Eight reducers in the rover, four for steering and four for the wheels, each need something under the screws that clamp the flexspline to its output shaft. One part should serve all, so eight are needed.

Datum: the inner face of the flexspline's boss. The boss is 52 across with a 26 mm bore and is 6.8 thick. Eight M8 x 20 screws of class 12.9 stand on a 40 mm circle, tightened to 37 N m, about 23 kN each. Their heads are 13 across and 8 high, and they need at least 10 mm of thread beyond the boss. The wave generator turns 17 above the datum; the screw that holds it comes down to 9.4 on the axis.

In the wheel drives an M6 button screw on the axis must also pull on the axle's end, which lies 0.8 below the datum. The room is greased and sealed.

Neighbouring screws are 40 x sin 22.5 = 15.3 mm apart. Ordinary M8 washers are 16 across and would overlap, so a single disc carries all eight heads.

It is 54 mm across, which leaves 2.5 mm outside the 9 mm screw holes. At 3 mm thick it leaves 20 - 3 - 6.8 = 10.2 mm of thread, and the heads end 6 mm short of the wave generator.

The middle stays closed except for a 6.6 mm hole. In the wheel drives the M6 screw bears on that web and draws the axle's end toward it. The steering units don't use the hole, but it keeps the part common.

The disc is flat, so it is laser-cut from stainless sheet, and tumbling takes off the burrs that would keep it from lying flat.

The model, in CadQuery:

```python
"""Flexspline washer, the same for the steering and the wheel drives."""

from math import cos, radians, sin
import cadquery as cq

WAVE = dict(boss_pcd=40, boss_screw=8)  # size 32
FLEX_WASHER_D = 54
FLEX_WASHER_T = 3
CLEAR = {3: 3.4, 4: 4.5, 5: 5.5, 6: 6.6, 8: 9, 10: 11, 12: 13.5}


def polar(radius, angle):
    return radius * cos(radians(angle)), radius * sin(radians(angle))


def ring_of(pcd, count, start=0):
    return [polar(pcd / 2, start + 360 * k / count) for k in range(count)]


FLEX_SCREWS = ring_of(WAVE["boss_pcd"], 8, 22.5)

washer = (
    cq.Workplane("XY")
    .circle(FLEX_WASHER_D / 2)
    .circle(CLEAR[6] / 2)
    .pushPoints(FLEX_SCREWS)
    .circle(CLEAR[WAVE["boss_screw"]] / 2)
    .extrude(FLEX_WASHER_T)
)

result = washer
```
